Carries a plate washer's complete mechanism, built up outside the base. Datum: x from the base's middle, y from its front.

- Lies on a deck, across its opening for the motors (x -183 to 130, y 178 to 268); M4 screws at x -120, -10, 160 (y 171.5) and -120, -10, 100 (y 382).
- Rail on y 182: ten M3, pitch 25, x -172.5 to 52.5. End-stop pins, 4 mm: (-168, 198.5), (50, 198.5).
- NEMA 17 motors below: (58, 212), (102, 232). Idler, M4: (-177, 212), with 4 mm tensioning.
- Lift post: M5 at (94/110, 200), 4 mm pins at (89/115, 210); 17 Nm tips it forwards.
- M4 feet: pump (98/142, 262/318), valve (13/53, 362), manifold (164, 359/371), partition (-7, 281/361).
- Board, M3: (-171/-25, 265/367). Sensor, M3: (-158, 228/247). Earth, M4: (-60, 250), terminal below, on bare metal 12 mm across. Cables: (-5, 252), 20 mm.
- The cover's foot stands on the deck right of x 142, y 138 to 155.
- 500 a year.

Rail, pulleys and lift must agree with each other more than with the base, so one flat plate holds all their holes. I use 4 mm aluminium 6061, cut by laser and anodised. Outline, motor openings, the lift post's screw holes, cable hole and idler slot are cut; the other holes are drilled, reamed or tapped afterwards. Anodising insulates, so it is masked 12 mm across round the earth stud; otherwise the chassis could be left unearthed.

Four millimetres gives an M3 thread eight turns, so rail and sensor screw straight in. The feet of pump, valve and partition go on pressed studs, and their nuts are tightened from above. Screws into the base and up into the manifold are countersunk, leaving both faces free.

Reamed holes take the pins for the slide's ends and behind the lift post, so the post is set square by pushing it back. The 4.4 mm slot lets the idler move 4 mm for belt tension.

At the right the front edge steps back from y 139 to y 164, clear of the cover's foot.

CAD program (OpenSCAD, mm):

```openscad
// Chassis.

$fn = 96;
eps = 0.01;

BOTH = [-1, 1];
CLINCH_HOLE = 4.2;  // M3
COUNTERSINK = 9.2;  // M4
DOWEL_PRESS = 0.03;

function plan(frame, places) = [for (p = places) frame + p];
function corners(x, y) = [for (i = BOTH, j = BOTH) [i * x, j * y]];

DECK = 76;
TOWER_X = 102;
CHASSIS_STUD = [-60, 250];
VALVE_X = 164;
WASTE_X = 33;
VALVE_Y = 405;
CHASSIS_T = 4;
CHASSIS_X = 185;
CHASSIS_Y = [139, 389];
CHASSIS_STEP = [61, 164];
CHASSIS_SCREWS = [[-120, 171.5], [-10, 171.5], [160, 171.5], [-120, 382], [-10, 382], [100, 382]];
RAIL_PITCH = 25;
SLIDE = [-160, 182];
TRAVEL = [0, 198];
X_RAIL = [-60, SLIDE[1]];
X_RAIL_L = 250;
BELT_Y = 212;
IDLER_X = -177;
DRIVE_X = 58;
GRIP_X = [-6, 10];
GRIP_MID = (GRIP_X[0] + GRIP_X[1]) / 2;
FLAG_Y = 56;
END_PINS = [for (i = [0, 1]) [SLIDE[0] + GRIP_X[i] + TRAVEL[i] + BOTH[i] * 2, 198.5]];
MOTOR_HOLES = 31;
BARRIER_HOLES = [for (s = BOTH) [0, s * 9.5]];
HOME_X = SLIDE + [GRIP_MID, FLAG_Y - 0.5];
BOARD = [-98, 316];
BOARD_SCREWS = corners(73, 51);
PUMP = [120, 290];
PUMP_FEET = corners(22, 28);
GROMMET = [-5, 252];
GROMMET_D = 20;
SPLASH_WALL_X = -14;
SPLASH_WALL_Y = [266, 376];
SPLASH_WALL_FEET = [for (i = [0, 1]) [SPLASH_WALL_X + 7, SPLASH_WALL_Y[i] - BOTH[i] * 15]];
MANIFOLD = [VALVE_X, VALVE_Y - 28];
MANIFOLD_SCREWS = [for (s = BOTH) [0, s * 6 - 12]];
SUCTION_VALVE = [WASTE_X, VALVE_Y];
SUCTION_FEET = [for (s = BOTH) [s * 20, -43]];
LIFT = [TOWER_X, 192];
POST_D = 16;
// the post is screwed down against the two pins
POST_SCREWS = [for (s = BOTH) [s * 8, POST_D / 2]];
POST_PINS = [for (s = BOTH) [s * 13, POST_D + 2]];
SPINDLE_Y = 40;
SPINDLE = LIFT + [0, SPINDLE_Y];

function rail_holes(length) =
    let (count = round(length / RAIL_PITCH))
    [for (i = [0 : count - 1]) [(i - (count - 1) / 2) * RAIL_PITCH, 0]];

MOTORS = [[DRIVE_X, BELT_Y], SPINDLE];
MOTOR_SCREWS = [for (m = MOTORS, p = corners(MOTOR_HOLES / 2, MOTOR_HOLES / 2)) m + p];
X_RAIL_SCREWS = plan(X_RAIL, rail_holes(X_RAIL_L));
HOME_X_SCREWS = plan(HOME_X, BARRIER_HOLES);
STANDOFFS = plan(BOARD, BOARD_SCREWS);
UNIT_STUDS = concat(plan(PUMP, PUMP_FEET), plan(SUCTION_VALVE, SUCTION_FEET), SPLASH_WALL_FEET);

module holes(places, d) {
    for (p = places) translate(p) circle(d = d);
}

// Through hole in the plate, countersunk at its top face.
module countersunk_hole(d, sink) {
    rotate_extrude()
        polygon([
            [0, -eps],
            [d / 2, -eps],
            [d / 2, CHASSIS_T - (sink - d) / 2],
            [sink / 2 + eps, CHASSIS_T + eps],
            [0, CHASSIS_T + eps]
        ]);
}

module outline() {
    front = CHASSIS_Y[0];
    rear = CHASSIS_Y[1];
    x = CHASSIS_STEP[0];
    y = CHASSIS_STEP[1];
    offset(r = 3) offset(delta = -3)
        offset(r = -3) offset(delta = 3)
            polygon([[-CHASSIS_X, front], [x, front], [x, y],
                     [CHASSIS_X, y], [CHASSIS_X, rear], [-CHASSIS_X, rear]]);
}

module chassis() {
    difference() {
        linear_extrude(CHASSIS_T)
            difference() {
                outline();
                holes(plan(LIFT, POST_SCREWS), 5.5);
                holes(MOTORS, 22.4);
                holes([GROMMET], GROMMET_D);
                // the belt is tensioned along this slot
                translate([IDLER_X + 0.5, BELT_Y])
                    hull() holes([[-2, 0], [2, 0]], 4.4);

                holes(concat(X_RAIL_SCREWS, HOME_X_SCREWS), 3);  // tapped M3
                holes(concat(END_PINS, plan(LIFT, POST_PINS)), 4 - DOWEL_PRESS);  // reamed
                holes(concat([CHASSIS_STUD], UNIT_STUDS), 4);
                holes(MOTOR_SCREWS, 3.4);
                holes(STANDOFFS, CLINCH_HOLE);
            }

        // countersunk from below
        for (p = plan(MANIFOLD, MANIFOLD_SCREWS))
            translate([p[0], p[1], CHASSIS_T])
                mirror([0, 0, 1]) countersunk_hole(4.5, COUNTERSINK);

        // countersunk from above
        for (p = CHASSIS_SCREWS)
            translate(p) countersunk_hole(4.5, COUNTERSINK);
    }
}

translate([0, 0, DECK]) chassis();
```
